A ventilated wafer store gets its clean air from fan filter units in the roof. At the left end, two units stand one behind the other, and this part is the ceiling under them. It must keep unfiltered room air out and give the units' gaskets a flat seat. While the units run, the store stands 3 to 4 Pa over the room.

Use the units' common centre line and the inner face of the front roof frame as datums. The units are 250 mm wide. One is 350 mm long, centred at 182 mm, and weighs 5.7 kg. The other is 1050 mm long, centred at 1218 mm, and weighs 10.8 kg. Their outlets are 28 mm smaller on every side. At front and rear, the lids overhang the units' feet by 4 mm. Each is held by two M5 screws, 116 mm either side of the line at its mid-length, which go into two 30 mm roof beams below.

The rear frame's inner face is at 1750 mm. The left frame is 132 mm from the line, the next ceiling part 226 mm to the right. Front and rear frames must be lined to at least 160 mm above the beams. One per machine, 30 a year.

One sheet under both units leaves no joint between them for room air to fall through. It is 1.52 mm DC01, laser-cut, folded and powder coated black, 356.5 × 1749 mm, with 0.5 mm free to the frame at front, rear and left. Through these gaps, and the 1 mm to the next ceiling part, clean air leaks out while the units run; when they stand still, room air can get in. That misses the need, so the gaps must be closed from below with a low-outgassing sealant once the sheet is screwed down.

Two windows match the outlets, 194 × 294 mm and 194 × 994 mm, with corners of 5 mm radius. Under the unit's foot, 28 mm of flat sheet is left for its gasket at either side of each window, and 24 mm at the front and rear ends.

The sheet can be thin because it hardly carries anything. The beams lie right under the units' edges, so the 16.5 kg pass straight through it. The windows' edges are at 97 mm and the beams begin at 101 mm, so no beam stands in the air stream.

Four 5.5 mm holes let the units' screws through into the beams, and these screws hold the sheet as well.

Front and rear edges are folded up 166 mm to line the frame. They also stiffen the ends of the strip that overhangs the right beam by 94 mm.

CAD program (CadQuery, mm):

```python
"""Left ceiling pan."""

import cadquery as cq

LENGTH = 3340
DEPTH = 1850
CORNER = 50
LONG_SPAN, END_SPAN = LENGTH - 2 * CORNER, DEPTH - 2 * CORNER
AISLE_Y = DEPTH / 2
PAN_T = 1.52
CLEAR = {3: 3.4, 4: 4.5, 5: 5.5, 6: 6.6, 8: 9, 10: 11}


def about(width, centre=0):
    return centre - width / 2, centre + width / 2


def spaced(count, pitch, centre=0):
    return [centre + (k - (count - 1) / 2) * pitch for k in range(count)]


FAN_PITCH = 555
FAN_COLUMNS = [(-1488, 250), *((x, 350) for x in spaced(5, FAN_PITCH, 125))]
FAN_ROWS = [(232, 350), (1268, 1050)]
FAN_SCREW_INSET = 9
FAN_OUTLET_INSET = 28
PAN_SPLITS = [-LONG_SPAN / 2, *(x - FAN_PITCH / 2 for x, _ in FAN_COLUMNS[1:]), LONG_SPAN / 2]
PAN_GAP, PAN_UPSTAND = 0.5, 166

# The ceiling under one column of fan filter units; x from their middle, z from the beams' tops,
# y from the front of the machine, which is 50 mm before the inner face of the front roof frame.
centre, width = FAN_COLUMNS[0]
x0, x1 = PAN_SPLITS[0] - centre + PAN_GAP, PAN_SPLITS[1] - centre - PAN_GAP
y0, y1 = about(END_SPAN - 2 * PAN_GAP, AISLE_Y)
outer = 2 * PAN_T

result = (
    cq.Workplane("YZ", origin=(x0, 0, 0))
    .moveTo(y0, PAN_UPSTAND)
    .lineTo(y0, outer)
    .tangentArcPoint((y0 + outer, 0), relative=False)
    .lineTo(y1 - outer, 0)
    .tangentArcPoint((y1, outer), relative=False)
    .lineTo(y1, PAN_UPSTAND)
    .lineTo(y1 - PAN_T, PAN_UPSTAND)
    .lineTo(y1 - PAN_T, outer)
    .tangentArcPoint((y1 - outer, PAN_T), relative=False)
    .lineTo(y0 + outer, PAN_T)
    .tangentArcPoint((y0 + PAN_T, outer), relative=False)
    .lineTo(y0 + PAN_T, PAN_UPSTAND)
    .close()
    .extrude(x1 - x0)
)

for y, length in FAN_ROWS:
    outlet = (
        cq.Workplane("XY", origin=(0, y, 0))
        .rect(width - 2 * FAN_OUTLET_INSET, length - 2 * FAN_OUTLET_INSET)
        .extrude(PAN_T)
        .edges("|Z")
        .fillet(5)
    )
    screws = (
        cq.Workplane("XY", origin=(0, y, 0))
        .pushPoints([(x, 0) for x in about(width - 2 * FAN_SCREW_INSET)])
        .circle(CLEAR[5] / 2)
        .extrude(PAN_T)
    )
    result = result.cut(outlet).cut(screws)
```
